This is the lowest plate of a quadcopter frame. It clamps four arms from below and carries the battery. The datum is the frame's centre; the arms lie on the diagonals.

- The arms, 12 mm wide, rest on its top face. Their roots end 7.2 mm from the centre and cover the plate out to 29.7 mm fore and aft.
- Twelve M3 countersunk screws (90°, heads 6.72 mm) enter from below at 21.6, 31.6 and 43 mm along each diagonal. They must pass freely.
- A 2 mm hex key must pass through at 14.1 mm on each diagonal.
- A 0.55 kg battery lies against the underside, held by a 10 mm strap at each end. It pulls with 33 N in all, and nothing may dig into it.
- Each arm bends it by 750 N·mm at 21.6 mm.
- It must insulate, and be cheap and light. Use is outdoors.
- 300 a year.

Phenolic laminate insulates and costs little, and routing needs no tooling at 300 a year. The underside is cut first, for the countersinks. At 6.9 mm across they sink the heads 0.09 mm below the face, away from the battery.

The sheet is 4 mm thick, which leaves 2.15 mm of straight hole above each countersink. Bending is worst at the inner screws. Taking that section as only 5.1 mm wide gives 750/13.6 = 55 MPa, against about 100 MPa at breaking.

The ears are as wide as the arms and reach 50.5 mm, so 4 mm of sheet stays outside the last countersink. Screw and key holes are both 3.2 mm.

A tongue at each end reaches 48.5 mm. Its windows end at 42 mm, which leaves 12.3 mm beyond the arm roots for the strap. The strap bears on a 7.2 mm rib. The other windows save mass, and the edges of outline and windows are broken by 0.2 mm.

CAD program (build123d, mm):

```python
"""Battery plate. The pack is strapped under it, by the tongue at each end."""

import math
from build123d import *

BATTERY_T = 4
ARM_ANGLES = (45, 135, 225, 315)
ARM_W = 12
FLANK = ARM_W / math.sqrt(2)  # where an arm's flank, drawn on, crosses the frame's axes
STUD_SQUARE = 20  # 20 x 20 M3 flight-controller pattern
INNER_SQUARE = 30.5  # 30.5 x 30.5 M3 flight-controller pattern
STUD_R = STUD_SQUARE / math.sqrt(2)
INNER_R = INNER_SQUARE / math.sqrt(2)
MIDDLE_R = 31.6
OUTER_R = 43
SCREW_RS = (INNER_R, MIDDLE_R, OUTER_R)
CLEAR_HOLE_D = 3.2  # ISO 273 fine for M3, so that the plate floats on the screws and draws up tight
KEY_HOLE_D = 3.2  # through battery plate and arm: a 2 mm key reaches each stud's head in the built frame
SINK_D = 6.9  # takes an ISO 10642 M3 head just under the face
SINK_ANGLE = 90
LEAD_IN = 0.3  # at the mouths of the key holes
EDGE_BREAK = 0.2  # on the outlines and windows, for the wires and straps
WAIST_X = 26.3
EAR_CORNER_R = 3
DIAMOND_SIDE = 14.2
DIAMOND_R = 2.5
RIB_W = 7.2
TRIANGLE_R = 2
SIDE_WINDOW_RS = (4, 1.5)
BATTERY_EAR_R = 50.5
BATTERY_WAIST_R = 20
BATTERY_WINDOW = (13.5, 21.5, 13)  # each side window
TONGUE_W = 40
TONGUE_Y = 48.5
TONGUE_R = 3
NOTCH_R = 5
STRAP_WINDOW_Y = 42
STRAP_WINDOW_X = 12.8
STRAP_WINDOW_WIDE_X = 16
STRAP_WINDOW_R = 3


def turned(x, y, angle):
    """A point turned about the origin."""
    c, s = math.cos(math.radians(angle)), math.sin(math.radians(angle))
    return x * c - y * s, x * s + y * c


def on_legs(*radii):
    """Points at these distances from the centre, on each leg of the X."""
    return [turned(r, 0, angle) for angle in ARM_ANGLES for r in radii]


def upright(points, z):
    """Places for what goes in from above."""
    return [Location((x, y, z)) for x, y in points]


def from_below(points, z=0):
    """Places for screws and holes that go in from below."""
    return [Location((x, y, z), (180, 0, 0)) for x, y in points]


def across_x(corners):
    """Corners mirrored from right to left."""
    return [(-x, y, r) for x, y, r in reversed(corners)]


def across_y(corners):
    """Corners mirrored from rear to front."""
    return [(x, -y, r) for x, y, r in reversed(corners)]


def four_ways(corners):
    """A window in each quarter."""
    return [corners, across_x(corners), across_y(across_x(corners)), across_y(corners)]


def rounded_polygon(corners):
    """A sketch through corners (x, y, radius), anticlockwise."""
    with BuildSketch(mode=Mode.PRIVATE) as shape:
        Polygon(*[(x, y) for x, y, _ in corners], align=None)
        for x, y, r in corners:
            fillet(shape.vertices().sort_by_distance((x, y, 0))[0], r)
    return shape.sketch


def ear(reach):
    """The two corners of a plate's ear, as wide as the arm."""
    return [(*turned(reach, side * ARM_W / 2, ARM_ANGLES[0]), EAR_CORNER_R) for side in (-1, 1)]


def side_windows(inner, outer, half):
    """The trapezoid at each side of a plate's waist."""
    rear = [(outer, half, SIDE_WINDOW_RS[1]), (inner, half - (outer - inner), SIDE_WINDOW_RS[0])]
    right = rear + across_y(rear)
    return [right, across_x(right)]


DIAMOND = [(*turned(DIAMOND_SIDE / math.sqrt(2), 0, angle), DIAMOND_R) for angle in range(0, 360, 90)]
STRAP_WINDOW = [
    (RIB_W / 2, RIB_W / 2 + FLANK, TRIANGLE_R),  # its inner end follows the arm's flank
    (STRAP_WINDOW_WIDE_X, STRAP_WINDOW_WIDE_X + FLANK, STRAP_WINDOW_R),
    (STRAP_WINDOW_X, STRAP_WINDOW_Y, STRAP_WINDOW_R),
    (RIB_W / 2, STRAP_WINDOW_Y, STRAP_WINDOW_R),
]

quarter = [
    (WAIST_X, WAIST_X - FLANK, BATTERY_WAIST_R),
    *ear(BATTERY_EAR_R),
    (TONGUE_W / 2, TONGUE_W / 2 + FLANK, NOTCH_R),
    (TONGUE_W / 2, TONGUE_Y, TONGUE_R),
]
right = across_y(quarter) + quarter
with BuildPart() as plate:
    with BuildSketch():
        add(rounded_polygon(right + across_x(right)))
        for window in (DIAMOND, *side_windows(*BATTERY_WINDOW), *four_ways(STRAP_WINDOW)):
            add(rounded_polygon(window), mode=Mode.SUBTRACT)
    extrude(amount=BATTERY_T)
    chamfer(plate.faces().filter_by(Axis.Z).edges(), EDGE_BREAK)
    with Locations(*from_below(on_legs(*SCREW_RS))):  # flush heads can't cut the pack
        CounterSinkHole(CLEAR_HOLE_D / 2, SINK_D / 2, counter_sink_angle=SINK_ANGLE)
    with Locations(*upright(on_legs(STUD_R), BATTERY_T), *from_below(on_legs(STUD_R))):
        CounterSinkHole(KEY_HOLE_D / 2, KEY_HOLE_D / 2 + LEAD_IN, counter_sink_angle=SINK_ANGLE)

result = plate.part
```
